If a ball nut overruns, a polyurethane ring at the free end of its screw catches it. This part backs the ring and passes the thrust on to the screw's end.

- Datum: the end of the thread. A steel journal, 10 mm in diameter, runs from there to 9.5 mm.
- The ring comes first on the journal: bore 10.5, outside 21.5, length 5 mm. This part follows.
- A steel washer of 12 mm outside diameter is screwed tight against the journal's end face and retains both.
- Thrust: 450 N, with peaks of 900 N, when the motor drives the nut into the ring.
- The motor, with 1.2 N m at most, must then be able to turn the screw back. The nut itself cannot turn.
- In normal use the screw makes up to 20 turns a second, without lubricant here, in a cleanroom at 22 °C.
- The screw's end enters an opening whose nearest edge is 13.5 mm from the axis.
- 40 a year are needed.

The hard part is getting free again. If the collar turned with the screw, the slip would have to happen at the polyurethane, 8 mm from the axis on average. With an assumed friction of 0.8 that takes 900 × 0.8 × 8 mm = 5.8 N m at the peak thrust, and the motor has 1.2.

I therefore leave the collar loose on its journal, with a 10.1 mm bore. It stands still with the nut and slips on the small washer instead: 900 × 0.2 × 5.5 mm = 1.0 N m. Acetal suits this, as it slides dry on steel. It is turned from bar.

The washer overlaps the collar between 10.1 and 12 mm diameter, which is 33 mm². The pressure there peaks at 900 / 33 = 27 MPa, which acetal bears for a short time.

The length is 4.3 mm. With the 5 mm ring this leaves 0.2 mm of play, so the washer seats on the journal and does not clamp the collar. The outside, 21.5 mm, backs the ring over its full face.

CAD program (FreeCAD, mm):

```python
"""End collar. Free on its journal; the end washer seats on the journal.

z = 0 is the face that backs the ring, 5 mm from the end of the thread; z runs toward the washer.
"""

import FreeCAD as App
import Part
from FreeCAD import Vector

JOURNAL_D = 10
COLLAR_D = 21.5
COLLAR_L = 9.5
BUFFER_L = 5
COLLAR_PLAY = 0.1
END_PLAY = 0.2


bore, length = JOURNAL_D + COLLAR_PLAY, COLLAR_L - BUFFER_L - END_PLAY

p = Part.makeCylinder(COLLAR_D / 2, length)
top_edges = [e for e in p.Edges if e.CenterOfMass.z > length - 0.01]
p = p.makeChamfer(0.5, top_edges)
p = p.cut(Part.makeCylinder(bore / 2, length + 2, Vector(0, 0, -1)))

result = p
Part.show(result)
```
